The customer's isolating valve stands on top of our vacuum pump, and this part carries it and leads the gas down. Everything centres on one vertical axis.

**Above:** the valve weighs 20 kg and has a 90 mm bore, a flat face with its own sealing ring, and four M10 screws on a 104 mm square. Its face must lie 112 mm over the pump's pad.

**Below:** the pad is a flat 148 mm square with four M10 threads, 22 mm deep, also on a 104 mm square. Its bore is 96 mm. A strainer basket hangs there by a flange of 102 mm outside and 90 mm inside, in a recess 103 mm wide, and must not be able to lift out in service.

The gas flows at up to 70 L/s. Inside is vacuum down to 0.06 Pa, so the lower joint needs a seal. Fitters use hand tools. We run an iron foundry and a machine shop, and build 400 pumps a year.

Two equal flanges on a straight neck answer both joints, because valve and pump use the same 104 mm square. Each flange is 148 mm square and 16 mm thick, with 11 mm holes. Between them 80 mm stays open, enough to bring an M10 screw in sideways and turn it with a key.

The bore matches the valve's 90 mm, and 70 L/s passes at 0.070/0.00636 = 11 m/s. It also leaves 6 mm of metal over the rim of the basket's flange, which keeps the basket down.

The upper face is plain, since the valve brings its ring. The lower one has a groove for a 110 x 4 mm O-ring, 3.1 mm deep for 22% squeeze. The ring lies against the groove's inner wall, so vacuum can't draw it inward.

It is sand cast in iron on a core, then turned and milled. The neck's 8 mm wall carries 0.1 x 53/8 = 0.7 MPa from the atmosphere, so strength does not govern it.

CAD program (CadQuery, mm):

```python
"""Inlet."""

import cadquery as cq

HEIGHT, BORE_Z = 692, 275  # heights
BOX_TOP = 300
INLET_SQUARE = 148
INLET_CORNER = 12
INLET_BORE = 90
INLET_HOLES = 104
INLET_PAD, INLET_FLANGE, INLET_NECK, INLET_BLEND, INLET_RING = 5, 16, 106, 4, (110, 4)
INLET_H = HEIGHT - BORE_Z - BOX_TOP - INLET_PAD
CLEAR = {4: 4.5, 5: 5.5, 6: 6.6, 8: 9, 10: 11, 12: 13.5, 16: 17.5}


def groove_depth(ring):
    """An O-ring is squeezed by about 22%."""
    return round(0.78 * ring[1], 1)


def groove_radii(ring):
    return ring[0] / 2, ring[0] / 2 + 1.3 * ring[1]


def ring_groove(ring):
    inner, outer = groove_radii(ring)
    return cq.Workplane("XY").circle(outer).circle(inner).extrude(groove_depth(ring))


def inlet_flange(z0, z1):
    return (
        cq.Workplane("XY", origin=(0, 0, z0))
        .rect(INLET_SQUARE, INLET_SQUARE)
        .extrude(z1 - z0)
        .edges("|Z")
        .chamfer(INLET_CORNER)
    )


inlet = (
    cq.Workplane("XY")
    .circle(INLET_NECK / 2)
    .extrude(INLET_H)
    .union(inlet_flange(0, INLET_FLANGE))
    .union(inlet_flange(INLET_H - INLET_FLANGE, INLET_H))
    .edges("%CIRCLE")
    .fillet(INLET_BLEND)
    .faces(">Z")
    .workplane(origin=(0, 0, 0))
    .hole(INLET_BORE)
    .rarray(INLET_HOLES, INLET_HOLES, 2, 2)
    .hole(CLEAR[10])
    .cut(ring_groove(INLET_RING))
)

result = inlet
```
